This crank drives a four-slot Geneva wheel that steps a planter's tray table, two steps for each turn of its shaft. The shaft is 15 mm with a 5 mm key, turns at up to 42 rpm, and lies 48.5 mm from the wheel's axis. The wheel is 6 mm thick with slots 6.4 mm wide, and the crank runs beside it, with a locking disc between crank and bearing. The head of the wheel's pivot screw, 16 mm across, stands out into the crank's plane, so the crank must end short of 40.5 mm from its own axis. For the table's timing, one driving pin must stand 106° from the key, counter-clockwise seen from outside, and the other opposite. Pins are standard 6 x 12 mm dowels. In normal running one pin carries up to 260 N in mid-step. Make 300 a year; it works inside a chain cover.

For a pin to enter a four-slot wheel without a knock, its radius must be the shaft distance over √2: 48.5 / 1.414 = 34.3 mm. Two pins then lie 68.6 mm apart.

I make the crank as a flat double arm, laser cut from 6 mm S235. The thickness holds half of each 12 mm dowel, and the other half reaches through nearly the whole thickness of the wheel. The holes are 5.98 mm for a press fit. A laser does not hold that, so it cuts them and the bore 0.5 mm small; both are then reamed, and the keyway is broached.

The arms taper from 28 mm at the hub to 11 mm at the pins. Their ends reach 34.3 + 5.5 = 39.8 mm from the axis, and pass the pivot screw's head with 0.7 mm to spare. The hub keeps 3.9 mm of steel outside the keyway's corners. Ten millimetres in from a pin the arm is about 16 mm wide, and 260 N stresses it there by only 10 MPa. The crank is blackened, which is enough under a cover.

The model, in CadQuery:

```python
"""Geneva crank."""

import math
import cadquery as cq


def polar(r, angle, about=(0, 0)):
    return about[0] + r * math.cos(math.radians(angle)), about[1] + r * math.sin(math.radians(angle))


def heading(a, b):
    return math.degrees(math.atan2(b[1] - a[1], b[0] - a[0]))


def meet(a, ra, b, rb, way=1):
    """The point ra from a and rb from b, to the left (way 1) or right (-1) of the line from a to b."""
    d = math.dist(a, b)
    return polar(ra, heading(a, b) + way * math.degrees(math.acos((ra * ra + d * d - rb * rb) / (2 * ra * d))), a)


def ring_of(count, r, start=0, about=(0, 0)):
    return [polar(r, start + 360 * k / count, about) for k in range(count)]


def pitch_radius(chain, count):
    return chain[0] / 2 / math.sin(math.pi / count)


def chain_run(chain, counts, links):
    """Distance between the sprockets, the slope of the runs, and their length in pitches."""
    step, span = pitch_radius(chain, counts[0]) - pitch_radius(chain, counts[1]), links * chain[0] / 2
    for _ in range(20):
        slope = math.asin(step / span)
        run = (links - sum(counts) / 2 - (counts[0] - counts[1]) * slope / math.pi) / 2
        span = run * chain[0] / math.cos(slope)
    return span, math.degrees(slope), run


def chained(chain, counts, links, line, turn, near=0):
    """How the second sprocket stands, as near as it can to near, when the first has that turn."""
    span, slope, run = chain_run(chain, counts, links)
    top = line + 90 - slope
    exact, step = top - ((top - turn) * counts[0] / 360 - run) * 360 / counts[1], 360 / counts[1]
    return exact + step * round((near - exact) / step)


KEYS = {15: (5, 3, 2.3), 18: (6, 3.5, 2.8), 20: (6, 3.5, 2.8), 25: (8, 4, 3.3)}  # DIN 6885: width, depth in shaft, depth in hub
CHAIN_06B = (9.525, 6.35, 5.72, 8.2, 5.2)
PRESS = 0.02  # the seat of a pin or a race is so much under size
MODULE = 2
WHEEL = 56
PLANT_GEAR = 21
OUTPUT = (405, 215)
IDLER = polar(MODULE * WHEEL, 180, OUTPUT)
CRANK = polar(MODULE * (WHEEL + PLANT_GEAR) / 2, 180, IDLER)
CRANK_TURN = 90
CASING_DRIVE = (CHAIN_06B, (15, 15), 110)
TABLE_DRIVE = (CHAIN_06B, (15, 30), 68)
CASING_TURN = 140
TABLE_LINE = 184.3
CASING_LONG = chain_run(*CASING_DRIVE)[0]
TOP_SHAFT = polar(CASING_LONG, CASING_TURN, CRANK)
FEED_SHAFT = polar(chain_run(*TABLE_DRIVE)[0], TABLE_LINE, TOP_SHAFT)
TOP_TURN = chained(*CASING_DRIVE, CASING_TURN, CRANK_TURN)
FEED_TURN = chained(*TABLE_DRIVE, TABLE_LINE, TOP_TURN, 220)
LEAD_SHAFT = (-363, 444)
INDEX_MODULE, INDEX_GEARS, GENEVA_SPAN, INDEX_LAG = 1.5, (51, 17), 48.5, 15
GENEVA_AT = meet(FEED_SHAFT, GENEVA_SPAN, LEAD_SHAFT, INDEX_MODULE * sum(INDEX_GEARS) / 2)
GENEVA_R = GENEVA_SPAN / math.sqrt(2)
DRIVER_TURN = heading(FEED_SHAFT, GENEVA_AT) + INDEX_LAG - FEED_TURN  # two pins, as the feed shaft turns once for two plants

pins = ring_of(2, GENEVA_R, DRIVER_TURN)
hub_r, end_r, thick = 28 / 2, 11 / 2, 6
lean = math.degrees(math.acos((hub_r - end_r) / GENEVA_R))  # from an arm's line to the normal of its flanks
ahead, back = DRIVER_TURN, DRIVER_TURN + 180

play = 0.04
key_wide = KEYS[15][0] + play
key_reach = 15 / 2 + KEYS[15][2]

crank = (
    cq.Workplane("XY")
    .moveTo(*polar(hub_r, ahead - lean))
    .lineTo(*polar(end_r, ahead - lean, pins[0]))
    .threePointArc(polar(end_r, ahead, pins[0]), polar(end_r, ahead + lean, pins[0]))
    .lineTo(*polar(hub_r, ahead + lean))
    .threePointArc(polar(hub_r, ahead + 90), polar(hub_r, back - lean))
    .lineTo(*polar(end_r, back - lean, pins[1]))
    .threePointArc(polar(end_r, back, pins[1]), polar(end_r, back + lean, pins[1]))
    .lineTo(*polar(hub_r, back + lean))
    .threePointArc(polar(hub_r, back + 90), polar(hub_r, ahead - lean))
    .close()
    .extrude(thick)
)

# pin seats, then the keyed bore
crank = crank.cut(cq.Workplane("XY").pushPoints(pins).circle((6 - PRESS) / 2).extrude(thick))
crank = crank.cut(
    cq.Workplane("XY")
    .circle((15 + play) / 2)
    .extrude(thick)
    .union(cq.Workplane("XY").box(key_reach, key_wide, thick, centered=(False, True, False)))
)

result = crank
```
